- Takes current (175 A rms) and 70 W from one 19 mm pole of a disc thyristor. Seat at most 90 °C in 40 °C air, blown sideways.
- Datum: disc axis and pole face; "out" is away from the disc. Left and right as seen from the front, installed.
- Stands on a shelf 30.5 out.
- Spring jaws behind take a 3 mm blade at least 60 wide, its middle 4.5 out, its tip 82.5 behind the axis. Key slot: 6.4 wide, 25 deep, 25 to the right.
- A clamp half, 75 × 32 and 21 high, presses 4.4 kN through a 10 mm head on the axis and must stay above the shelf. Its 3.4 pin passes through to the disc.
- Two 11.9 dowels, 27.5 either side.
- 4.8 thread-forming screws enter both side ends, 66.4 ahead, 6.4 out.
- M3 lead terminal on the front, 33.5 left, 24.5 out.
- 3,000 a year.

The section is the same right across the width, so I extrude it in 6063-T6 and saw it to 76 mm. The fins then run sideways with the air. Twelve of them give about 0.044 m². Of the 50 K between seat and air, the base takes about 16 on the way to the average fin: 10 spreading out from the pole and 6 along to the fins. The other 34 K needs 70 / (0.044 × 34) = 47 W/m²K; that is to be tested.

Shelf and clamp leave 30.5 − 21 = 9.5 mm for the base. I use 9. From the 10 mm head, pressure spreads at 45° to 28 mm, past the pole's edge.

The blade is part of the section. Beside the key slot it keeps 60 × 3 = 180 mm², about 1 A/mm². Its end is bevelled to 1.4 mm to open the jaws, and the slot has a 30° lead-in.

Only a strip 37 mm long under the disc stands 0.5 mm proud, so only that is faced flat. An open 3.8 mm port in the section takes the side screws without drilling. Nickel plating keeps the contact faces from oxidising.

The model, in build123d:

```python
"""Lower sink. The anode: its keyed blade plugs into the rack's jaws. It is fitted upside down, so x changes sides.
y runs back from the first fin, with the disc's axis at 70.5; heights count outward from the disc's middle, with the pole face at 7."""

from math import radians, tan
from build123d import *

WIDTH = 76
MID = 37.5  # out to the fin tips, on which the stack stands
FIN_PITCH, FIN_TIP, FIN_ROOT, ROOT_R, EDGE_R = 8.2, 1.5, 2.2, 1, 0.6
FRONT_FINS = 7
LOWER_REAR_FINS = 5
CLAMP_Y = 70.5  # axis of disc and clamp
REAR_FIN_Y = 2 * CLAMP_Y - (FRONT_FINS - 1) * FIN_PITCH
FRONT_Y = -FIN_ROOT / 2
SEAT_H, SEAT_L, LAND_H = 7, 37, 7.5  # seat for a TO-200AB disc, proud of the land beside it
FRONT_ROOT_H, BAY_H, REAR_ROOT_H, ROOT_FALL = 12.5, 16, 15, 0.3
STEP_Y, STEP_L, STEP_H = 95, 5, 9
TAIL_Y, TAIL_H, TAIL_T = 124, 10, 3
PORT_Y, PORT_H, PORT_D, PORT_SLIT, PORT_TOP_H = FIN_PITCH / 2, 13.4, 3.8, 2, 16  # for the screws in the side ends
BLADE_Y, BLADE_BEVEL, BLADE_TIP = 153, 5, 1.4  # for the rack's own spring jaws
KEY_X, KEY_Y, KEY_W = 25, 128, 6.4
KEY_R = 1.5  # the cutter's radius
KEY_LEAD, KEY_LEAD_ANGLE = 1.5, 30  # lead-in for the rack's key
KEY_MOUTH_W = KEY_W + 2 * KEY_LEAD * tan(radians(KEY_LEAD_ANGLE))
LUG_X = -33.5
LUG_H = 31.5
PIN_D = 3.5
BOLT_CENTRES = 55
BOLT_HOLE_D = 12
SCREW_CLEAR = 3.4
UP = (Align.CENTER, Align.CENTER, Align.MIN)


def rounded(corners):
    """A face through corners (u, v, radius)."""
    with BuildSketch() as outline:
        with BuildLine():
            FilletPolyline([c[:2] for c in corners], radius=[c[2] for c in corners], close=True)
        make_face()
    return outline.sketch


def sink_section(rear_fins, tail):
    """The extrusion's seat, screw port, fins and clamp bay; tail closes the rear end."""
    fins = [i * FIN_PITCH for i in range(FRONT_FINS)] + [REAR_FIN_Y + i * FIN_PITCH for i in range(rear_fins)]
    roots = [LAND_H, PORT_TOP_H] + [FRONT_ROOT_H] * (FRONT_FINS - 2) + [BAY_H]
    roots += [REAR_ROOT_H - i * ROOT_FALL for i in range(rear_fins - 1)] + [TAIL_H + TAIL_T]
    corners = []
    for y, before, behind in zip(fins, roots, roots[1:]):
        corners += [(y - FIN_ROOT / 2, before, ROOT_R), (y - FIN_TIP / 2, MID, EDGE_R),
                    (y + FIN_TIP / 2, MID, EDGE_R), (y + FIN_ROOT / 2, behind, ROOT_R)]
    corners[1] = (FRONT_Y, MID, EDGE_R)  # the front face is square to the seat
    seat_front, seat_rear = CLAMP_Y - SEAT_L / 2, CLAMP_Y + SEAT_L / 2
    corners += tail + [(TAIL_Y, TAIL_H, 0), (STEP_Y + STEP_L, STEP_H, 0), (STEP_Y, LAND_H, 0),
                       (seat_rear, LAND_H, 0), (seat_rear, SEAT_H, 0), (seat_front, SEAT_H, 0), (seat_front, LAND_H, 0)]
    with BuildSketch() as section:
        add(rounded(corners))
        with Locations((PORT_Y, PORT_H)):  # screw port
            Circle(PORT_D / 2, mode=Mode.SUBTRACT)
            Rectangle(PORT_SLIT, PORT_D, align=(Align.CENTER, Align.MIN), mode=Mode.SUBTRACT)
    return section.sketch


def lower_section():
    bevel_y, middle = BLADE_Y - BLADE_BEVEL, TAIL_H + TAIL_T / 2
    return sink_section(LOWER_REAR_FINS, [
        (bevel_y, TAIL_H + TAIL_T, 0), (BLADE_Y, middle + BLADE_TIP / 2, EDGE_R),
        (BLADE_Y, middle - BLADE_TIP / 2, EDGE_R), (bevel_y, TAIL_H, 0)])


def sink(section, pin_depth):
    with BuildPart() as part:
        with BuildSketch(Plane.YZ):
            add(section)
        extrude(amount=WIDTH / 2, both=True)
        with Locations((0, CLAMP_Y, SEAT_H)):
            Cylinder(PIN_D / 2, pin_depth, align=UP, mode=Mode.SUBTRACT)
            with GridLocations(BOLT_CENTRES, 0, 2, 1):
                Hole(BOLT_HOLE_D / 2)
    return part.part


with BuildPart() as part:
    add(sink(lower_section(), BAY_H - SEAT_H))
    with BuildSketch(Plane.XY.offset(TAIL_H)):
        with Locations((-KEY_X, BLADE_Y)):
            RectangleRounded(KEY_W, 2 * (BLADE_Y - KEY_Y), KEY_R)
            Trapezoid(KEY_MOUTH_W, KEY_LEAD, 90 - KEY_LEAD_ANGLE, rotation=180, align=(Align.CENTER, Align.MIN))
    extrude(amount=TAIL_T, mode=Mode.SUBTRACT)
    with BuildSketch(Plane.XZ):
        with Locations((-LUG_X, LUG_H)):
            Circle(SCREW_CLEAR / 2)
    extrude(amount=FIN_ROOT, both=True, mode=Mode.SUBTRACT)

result = part.part
```
